Needed: 400 clockwise propellers a year (seen from above), two for each 68 g quadcopter. They break in crashes, so the pilot must be able to replace one without tools.

Datum: the motor's seat, a 4.6 mm boss, with the shaft axis as Z.

- The shaft is 1.49 mm in diameter, plain, and stands 4.8 mm above the seat.
- The motor's bell, 13.5 mm across, turns with the shaft, 0.9 mm below the seat.
- Full speed is 50,000 rpm. The motor then gives 4 mN m at most, and 0.6 N of lift is the least that is acceptable.
- Neighbouring shafts are 60.1 mm away, with propellers of the same size.
- From 1 mm above the seat upward, fixed wiring comes within 27.4 mm of the axis at one of the anticlockwise motors, and less close at the clockwise ones. Propellers of both hands have the same size, so this limit holds for all.
- Use is in dry air up to 35 °C, with strikes on grass, walls and floors.

The wiring allows a radius of 27.4 mm. I stop at 25.4 mm, which leaves 2 mm there and 9 mm between neighbouring discs. Two blades with a pitch of about 38 mm should lift 0.7 N, to be tested on a thrust stand.

PA6 is tough in a strike, and injection moulding repeats the aerofoil. The blades thin from 1.25 mm near the hub to 0.65 mm at the tip, with 0.3 mm edges, so that the mould fills. At full speed a blade of about 0.15 g, centred 12 mm out, pulls with some 50 N. Over roughly 7 mm² at the root that is 7 MPa, and a 0.5 mm blend eases the corner.

The hub is 7 mm across and 5.2 mm high, with 1 degree of draft each way from mid-height. Its 1.6 mm bore has three ribs on a 1.4 mm circle, which crush on the shaft and grip despite moulding scatter. Four blind holes core out the thick hub.

The model, in build123d:

```python
"""Propeller CW. hand: 1 turns anticlockwise seen from above, -1 clockwise."""

import math
from build123d import *

HUB_D, HUB_H, HUB_BORE, HUB_DRAFT, HUB_EDGE_R = 7, 5.2, 1.6, 1, 0.4
GRIP_RIBS, GRIP_CREST, GRIP_D = 3, 0.15, 1.4  # crush ribs in the bore, whose crests yield to the shaft and take up the mould's scatter
CORES, CORE_D, CORE_PCD, CORE_DEPTH = 4, 1.2, 4.2, 3
BLADE_LAND, BLADE_CAMBER, BLADE_ROOT_R = 0.3, 0.035, 0.5
AEROFOIL = {0: 0, 0.03: 0.55, 0.1: 0.9, 0.3: 1, 0.5: 0.97, 0.7: 0.8, 0.87: 0.45, 1: 0}  # share of the chord: share of the thickness over the land
BLADE = [  # radius; leading edge ahead and high; trailing edge ahead and high; thickness, kept over 0.6 so that the mould fills
    (1.6, 2.7, 3.2, -2.7, 1.6, 1.5),
    (5, 3.7, 3.8, -3.7, 1.0, 1.25),
    (8, 4.2, 4.2, -4.7, 0.6, 1.05),
    (11, 4.4, 4.4, -5.1, 0.5, 0.9),
    (14, 4.3, 4.3, -4.8, 0.8, 0.8),
    (17, 4.0, 4.1, -3.9, 1.3, 0.75),
    (20, 3.4, 3.8, -3.0, 1.8, 0.7),
    (23, 2.4, 3.3, -2.7, 2.1, 0.65),
    (24.5, 1.3, 3.0, -2.6, 2.2, 0.65),
    (25.3, 0.0, 2.7, -2.5, 2.2, 0.65),
]


def turned(points):
    """A closed (radius, z) outline, to be revolved about Z."""
    with BuildSketch(Plane.XZ) as section:
        Polygon(*points, align=None)
    return section.sketch


def camber_point(row, share, hand, lift=0.0):
    """The point of a blade's section at that share of the chord, lift above its mean line."""
    radius, lead, lead_z, trail, trail_z, _ = row
    arch = 4 * share * (1 - share) * BLADE_CAMBER * (lead - trail)
    return Vector(radius, hand * (lead + (trail - lead) * share), lead_z + (trail_z - lead_z) * share + arch + lift)


def blade_section(row, hand):
    sides = [[camber_point(row, s, hand, way * (BLADE_LAND + (row[5] - BLADE_LAND) * f) / 2) for s, f in AEROFOIL.items()] for way in (1, -1)]
    back, face = (Edge.make_spline(side, parameters=list(AEROFOIL)) for side in sides)
    return Face(Wire([back, Edge.make_line(back @ 1, face @ 1), face, Edge.make_line(face @ 0, back @ 0)]))


hand = -1

lean = HUB_H / 2 * math.tan(math.radians(HUB_DRAFT))
with BuildPart() as blade:
    loft([blade_section(row, hand) for row in BLADE])
with BuildPart() as propeller:
    revolve(turned([(0, 0), (HUB_D / 2 - lean, 0), (HUB_D / 2, HUB_H / 2), (HUB_D / 2 - lean, HUB_H), (0, HUB_H)]))
    fillet(propeller.edges().sort_by(Axis.Z)[-1], HUB_EDGE_R)
    with PolarLocations(0, 2):
        add(blade.part)
    with Locations((0, 0, HUB_H)):
        Hole(HUB_BORE / 2)
        with PolarLocations(CORE_PCD / 2, CORES, 45):
            Hole(CORE_D / 2, CORE_DEPTH)
    with BuildSketch():
        with PolarLocations((GRIP_D - GRIP_CREST) / 2, GRIP_RIBS):
            Polygon((0, 0), (0.3, -0.3), (0.3, 0.3), align=None)
        Circle(GRIP_D / 2, mode=Mode.SUBTRACT)
    extrude(amount=HUB_H)
    roots = [e for e in propeller.edges().filter_by(GeomType.BSPLINE) if all(abs(math.hypot(p.X, p.Y) - HUB_D / 2) < 0.1 for p in (e @ 0, e @ 1))]
    fillet([e for e in roots if e.length > 2 * BLADE_LAND], BLADE_ROOT_R)

result = propeller.part
```
